Background: a toy robot's right thigh is split on a seam plane, and this is the half toward the body. The thigh swings 20° either way. Measure from the hip axis and the seam; "in" is toward the body.

- Hip block: its end face is 8.7 mm in, and the pelvis reaches 15 mm below the axis. The torso's belt overhangs this half, 13.7 mm above the axis. A 12 mm journal stands out from the block and tapers slightly.
- Coupling ball: 4.8 mm, 10 mm ahead of the axis and 6.2 mm in. As the thigh swings, the ball slides 0.6 mm forward in it. It pushes up or down with 92 N.
- A fixed 6 mm stub with a 7.2 mm foot, 12.5 mm behind and 2.5 below, carries a 6 mm thick link on the seam. A rib on the foot reaches 6 mm above the stub's axis. The link runs down inside the thigh, bowed up to 9 mm forward, to a pin in the shin 46 mm below the stub.
- Knee, 46 mm below: the shin's cheek is an 18 mm round that stands from 10.25 to 18.5 mm in, with a boss of 7.2 mm on the axis; 70 N.
- Outer half: brings two 2.3 mm screws that reach 5.2 mm past the seam, 8.5 forward and 13 below, and 9 forward and 27 below. Round each screw it has a 4.6 mm socket, 1 mm deep, and beyond that a 2.5 mm hole.
- Two 0.8 mm wires run inside.
- Yearly need: 100,000.

The ball's 92 N is the hardest load here, so its slot gets a rib of its own. The slot is 4.95 mm high and 5.8 mm long, with 1.6 mm of rib above and below, and the rib is tied into the cheek. The length leaves the ball room to slide as the thigh tilts.

Beside the hip block the cheek stands 8 mm in, which leaves 0.7 mm to the block. Below the pelvis the shell widens to 17 mm in. The hip bore is about 12.1 mm across and 3.2 mm long, chamfered to find the journal. A cut-out at the rear clears the stub through the whole swing.

The knee tongue has a 7.3 mm bore. Two bosses with 1.9 mm pilots take the screws, and their spigots enter the outer half by 1 mm. Spigots and screws alone don't line up the two halves' bearings: the spigots have 0.35 mm of play in their sockets, the screws 0.2 mm in their holes, and they stand only 14 mm apart. So the screwed halves can sit 0.3 mm askew at the hip and 0.4 mm at the knee, where the bores have 0.15 mm of play. The screws must therefore be tightened with the hip journal and the shin's bosses in their bores.

It is moulded in ABS with 1.6 mm walls. All bores and slots open along the pull.

The model, in build123d:

```python
"""Thigh inner right.

X to the rear, Y up from the floor, Z from the seam toward the body; the hip axis is at X = 0, Y = 134.
It is drawn as the left thigh's half, toward -Z, and mirrored at the end.
"""

import math
from functools import cache
from build123d import *

WALL = 1.6  # shells
DRAFT, FINE_DRAFT = 1, 0.55  # shells, and the bores and seats that must stay true
PLAY = 0.25  # between mouldings that move on each other
FIT = 0.15
LEAD_IN = 0.5
CREASE = 1.2  # how far an edge's blend reaches
SMOOTH = 99  # a line of a net that leaves no edge
PILOT_D, PILOT_DEPTH, PIN_DRAFT = 1.9, 7.2, 0.7
PILOT_BOSS_D, SEAT_BOSS_D = 4.4, 7
SPIGOT = 1  # the pilot boss enters the other half so far


def slope(degrees):
    return math.tan(math.radians(degrees))


def box(x0, x1, y0, y1):
    return [(x0, y0), (x1, y0), (x1, y1), (x0, y1)]


def grown(outline, by):
    """An outline moved outward, with mitred corners."""
    points = [Vector(p[0], p[1]) for p in outline]
    area = sum(a.cross(b).Z for a, b in zip(points, points[1:] + points[:1]))
    normals = [(b - a).cross(Vector(0, 0, area)).normalized() for a, b in zip(points, points[1:] + points[:1])]
    moved = [p + (m + n) * (by / (1 + m.dot(n))) for p, m, n in zip(points, normals[-1:] + normals, normals)]
    return [(p.X, p.Y) for p in moved]


def loop(outline, z=0, r=0):
    """A closed wire at height z, its corners rounded by r as far as the sides allow."""
    points = [Vector(p[0], p[1], z) for p in outline]
    if not r:
        return Wire.make_polygon(points)
    arcs = []
    for a, p, b in zip(points[-1:] + points, points, points[1:] + points[:1]):
        u, v = (a - p).normalized(), (b - p).normalized()
        half = math.acos(u.dot(v)) / 2
        reach = min(r / math.tan(half), 0.47 * (a - p).length, 0.47 * (b - p).length)
        arcs.append((p + u * reach, p + (u + v).normalized() * (reach * (1 - math.sin(half)) / math.cos(half)), p + v * reach))
    return Wire([e for arc, after in zip(arcs, arcs[1:] + arcs[:1])
                 for e in (Edge.make_three_point_arc(*arc), Edge.make_line(arc[2], after[0]))])


def prism(outline, z0, z1, lean=DRAFT, r=0):
    """A drafted block: the outline at z0, narrowing toward z1 by lean (widening, if that is negative)."""
    return Solid.make_loft([loop(outline, z0, r), loop(grown(outline, -abs(z1 - z0) * slope(lean)), z1, r)], ruled=True)


def rod(at, d, z0, z1, lean=DRAFT):
    """A drafted boss or hole: d across at z0, narrowing toward z1 by lean."""
    high, foot = abs(z1 - z0), Plane((at[0], at[1], z0), x_dir=(1, 0, 0), z_dir=(0, 0, z1 - z0))
    return Solid.make_cone(d / 2, d / 2 - high * slope(lean), high, foot) if lean else Solid.make_cylinder(d / 2, high, foot)


def turned(profile, at=(0, 0), r=0):
    """A profile of (radius, z) revolved about an axis along Z."""
    return Solid.revolve(Plane.XZ * Face(loop(profile, r=r)), 360, Axis.Z).moved(Pos(*at))


def peg(at, d, z0, z1, lean=DRAFT, tip=LEAD_IN):
    """A drafted pin with a chamfered tip."""
    r = d / 2 - (abs(z1 - z0) - tip) * slope(lean)
    return turned([(0, z0), (d / 2, z0), (r, z1 - math.copysign(tip, z1 - z0)), (r - tip, z1), (0, z1)], at)


def lead_in(at, d, z, way, wide=LEAD_IN):
    """The chamfer at the mouth of a hole that begins at z and runs that way along Z."""
    return rod(at, d + 2 * wide + 0.2, z - 0.1 * way, z + (wide + 0.2) * way, 45)


def slimmed(d, length):
    """A finely drafted journal's diameter, so far from its root."""
    return d - 2 * length * slope(FINE_DRAFT)


def skirted(top, leans, floor):
    """A net with a drafted skirt down to the floor. leans: at its first row, last row, first column and last column."""
    columns = [list(c) for c in zip(*top)]
    middle = sum((p for row in top for p in row), Vector()) / (len(top) * len(columns))
    sides = []
    for line, lean in zip((top[0], top[-1], columns[0], columns[-1]), leans):
        normals = [(b - a).cross(Vector(0, 0, 1)).normalized() for a, b in zip(line, line[1:])]
        out = math.copysign(1, sum(n.dot(p - middle) for n, p in zip(normals, line)))
        sides.append([Vector(p.X, p.Y, floor) + (m + n) * (out * (p.Z - floor) * slope(lean) / (1 + m.dot(n)))
                      for p, m, n in zip(line, normals[:1] + normals, normals + normals[-1:])])
    first, last, left, right = sides

    def corner(p, a, b):
        foot = Vector(p.X, p.Y, floor)
        return foot + ((a + b) / 2 - foot) * (1 + 0.2 * (a - b).length / ((a - foot).length + (b - foot).length))

    return [[corner(top[0][0], first[0], left[0]), *first, corner(top[0][-1], first[-1], right[0])],
            *([a, *row, b] for a, row, b in zip(left, top, right)),
            [corner(top[-1][0], last[0], left[-1]), *last, corner(top[-1][-1], last[-1], right[-1])]]


def inset(net, wall):
    """The top of a skirted net, moved in by wall with mitred creases."""
    def moved(i, j):
        p, rim = net[i][j], lambda a, b: a in (0, len(net) - 1) and b in (0, len(net[0]) - 1)
        normals = [(net[i + a][j] - p).cross(net[i][j + b] - p).normalized() for a in (-1, 1) for b in (-1, 1) if not rim(i + a, j + b)]
        normals = [n * math.copysign(1, n.Z) for n in normals]
        shift = sum(normals, Vector()).normalized()
        for _ in range(12):
            shift += sum((n * (1 - n.dot(shift)) for n in normals), Vector()) / len(normals)
        return p - shift * wall

    return [[moved(i, j) for j in range(1, len(net[0]) - 1)] for i in range(1, len(net) - 1)]


def spans(lines, blends):
    """One direction of a net, cut into straight runs and the blends between them."""
    blends, runs = (0, *blends, 0), []
    for i, (a, b) in enumerate(zip(lines, lines[1:])):
        length = sum((p - q).length for p, q in zip(a[1:-1], b[1:-1])) / (len(a) - 2)
        start, end = blends[i] / length, blends[i + 1] / length
        if start + end > 0.85:
            start = start if start < 0.3 else 1 - end if end < 0.3 else 0.5
            end = 1 - start
        runs.append((i + start, i + 1 - end))
    out = []
    for i, (start, end) in enumerate(runs):
        out += [(runs[i - 1][1], i, start)] * bool(blends[i]) + [(start, end)] * (end - start > 1e-6)
    return out


def hull(rows, row_blends, column_blends, leans, side=1, wall=0, floor=None):
    """Half a sculpted body, lofted over rows of (x, y, height) and drafted down to the parting.
    Each row and column is a crease with its blend, or SMOOTH. With wall: the room inside, which reaches past the parting."""
    net = skirted([[Vector(*p) for p in row] for row in rows], leans, 0)
    along, across = spans(net, row_blends), spans(list(zip(*net)), column_blends)
    floor = -(wall > 0) if floor is None else floor
    net = skirted(inset(net, wall), leans, floor)

    def point(s, t):
        i, j = min(int(s), len(net) - 2), min(int(t), len(net[0]) - 2)
        a, b = (net[k][j] + (net[k][j + 1] - net[k][j]) * (t - j) for k in (i, i + 1))
        p = a + (b - a) * (s - i)
        return p.X, p.Y, p.Z * side

    faces = [Face.make_bezier_surface([[point(s, t) for t in v] for s in u]) for u in along for v in across]
    rim = [Edge.make_bezier(*(point(s, t) for t in v)) for s in (0, len(net) - 1) for v in across]
    rim += [Edge.make_bezier(*(point(s, t) for s in u)) for t in (0, len(net[0]) - 1) for u in along]
    return Solid(Shell([*faces, Face(Wire.combine(rim)[0])]))


def cored(rooms, ribs=()):
    """What the core takes out of a shell: its rooms, less the ribs and bosses that stand in them."""
    room = rooms[0].fuse(*rooms[1:]) if rooms[1:] else rooms[0]
    return room.cut(*ribs) if ribs else room


def post(at, d, side, top=-2):
    """A boss that grows from the shell's wall and ends at top, measured from the parting."""
    return rod(at, d, side * top, side * 40, -PIN_DRAFT)


def web(outline, side, top=-2):
    return prism(outline, side * top, side * 40, -0.6)


def pilot(at, side, top=-SPIGOT, depth=PILOT_DEPTH):
    return rod(at, PILOT_D, side * (top - 0.5), side * (top + depth), PIN_DRAFT)


def spigot(at, side):
    return peg(at, PILOT_BOSS_D - 0.1, side * 0.5, -side * SPIGOT, 3, 0.3)


LEG_X = 27.5  # the seam of each leg from the robot's middle
HIP = (0, 134)
KNEE = (0, 88)
LINK_HALF = 3
HIP_BLOCK_HALF = 18.8
HIP_JOURNAL_D = 12
ROCKER_AT = (-10, HIP[1])
ROCKER_BALL_D = 4.8
THIGH_OUTER = [(144.8, 144.8, -8, 8, 7), (140, 140, -16.5, 14.5, 8), (120, 120, -20, 16, 11.3), (95, 101, -21, 13.3, 14.5),
               (88, 95.5, -18.5, 12.6, 14.5)]
THIGH_INNER = [(144.8, 144.8, -8, 8, 7.8), (140, 140, -16.5, 14.5, 8), (120, 120, -20, 16, 8), (117, 117, -20.1, 15.6, 13.8),
               (108, 110, -20.5, 14.6, 16.6), (95, 101, -21, 13.3, 17), (88, 95.5, -18.5, 12.6, 17)]
TONGUE, TONGUE_HALF = [(-12.6, 99), (-12.6, 83.5), (-5, 77.5), (5, 80), (9, 86), (9, 99)], 10
THIGH_SCREWS = [(-8.5, 121), (-9, 107)]
KNEE_D = 18


@cache
def thigh_body(side, wall=0):
    rows = [[(x, y0 + (y1 - y0) * (x - front) / (rear - front), z)
             for x, z in ((front + (h - 3) * slope(5), h - 3), (front + 4.2, h), (rear - 3.8, h), (rear - (h - 3) * slope(3), h - 3))]
            for y0, y1, front, rear, h in (THIGH_OUTER if side > 0 else THIGH_INNER)]
    creases = (2, 3, SMOOTH, 2, CREASE) if side > 0 else (2, 3, 0.8, 0.8, 2, 2, CREASE)
    return hull(rows, creases, (CREASE,) * 4, (3, 2, 5, 3), side, wall)


def thigh_half(side, ribs):
    """Its tongue turns between the shin's cheeks; the link shows through a slot at each end."""
    scoop, slot = KNEE_D + 2 * PLAY + 0.2, side * (LINK_HALF + PLAY)
    rooms = [thigh_body(side, WALL), prism(grown(TONGUE, -WALL), -side, side * (TONGUE_HALF - WALL), r=3.4)]
    journal = (PILOT_BOSS_D if side > 0 else SEAT_BOSS_D) + 0.15 + FIT  # the shin's boss, where the bearing begins
    with BuildPart() as half:
        add([thigh_body(side) - rod(KNEE, scoop, side * (TONGUE_HALF - 0.2), side * 20, -8), prism(TONGUE, 0, side * TONGUE_HALF, r=5)])
        add(cored(rooms, [*ribs, rod(KNEE, scoop + 2 * WALL, side * (TONGUE_HALF - WALL - 0.2), side * 20, -8),
                          post(KNEE, journal + 2.6, side, 6)]), mode=Mode.SUBTRACT)
        add([rod(KNEE, journal, side * 5, side * 12, -0.6), lead_in(KNEE, journal + 0.1, side * TONGUE_HALF, -side),
             prism([(-6, 70), (22, 70), (22, 101), (5, 101), (5, 84.5), (-6, 84.5)], -side, slot)], mode=Mode.SUBTRACT)
        add(prism([(6.8, 120.5), (23, 120.5), (23, 147), (13.2, 147), (6.8, 138.4)], -side, slot), mode=Mode.SUBTRACT)
    return half.part


@cache
def make_thigh_inner_left():
    (x, y), r, cheek = ROCKER_AT, (ROCKER_BALL_D + FIT) / 2 - 0.02, -THIGH_INNER[1][-1]
    fork, journal = box(x - r - 0.8, x + r + 0.1, y - r, y + r), slimmed(HIP_JOURNAL_D, LEG_X - 4 - HIP_BLOCK_HALF) + FIT
    with BuildPart() as half:
        add(thigh_half(-1, [*(post(p, PILOT_BOSS_D, -1) for p in THIGH_SCREWS), web(box(-20, -6.2, y - r - WALL, y + r + WALL), -1, 4.6),
                            post(HIP, HIP_JOURNAL_D + 3, -1, 4.8)]))
        add([spigot(p, -1) for p in THIGH_SCREWS])
        add([lead_in(HIP, journal + 0.1, cheek, 1, 0.4), prism(grown(fork, 0.7), cheek - 0.2, cheek + 0.7, 45, 1)], mode=Mode.SUBTRACT)
        add([rod(HIP, journal, -4, -12, -FINE_DRAFT), prism(fork, -4, -12, -0.6, 1),
             prism([(6.6, 123.2), (22, 123.2), (22, 146), (12.9, 146), (7.2, 138.4)], 1, -12), *(pilot(p, -1) for p in THIGH_SCREWS)],
            mode=Mode.SUBTRACT)
    return half.part


piece = make_thigh_inner_left()
plane = Plane.XY

with BuildPart() as twin:
    add(piece.mirror(plane))

result = twin.part
```
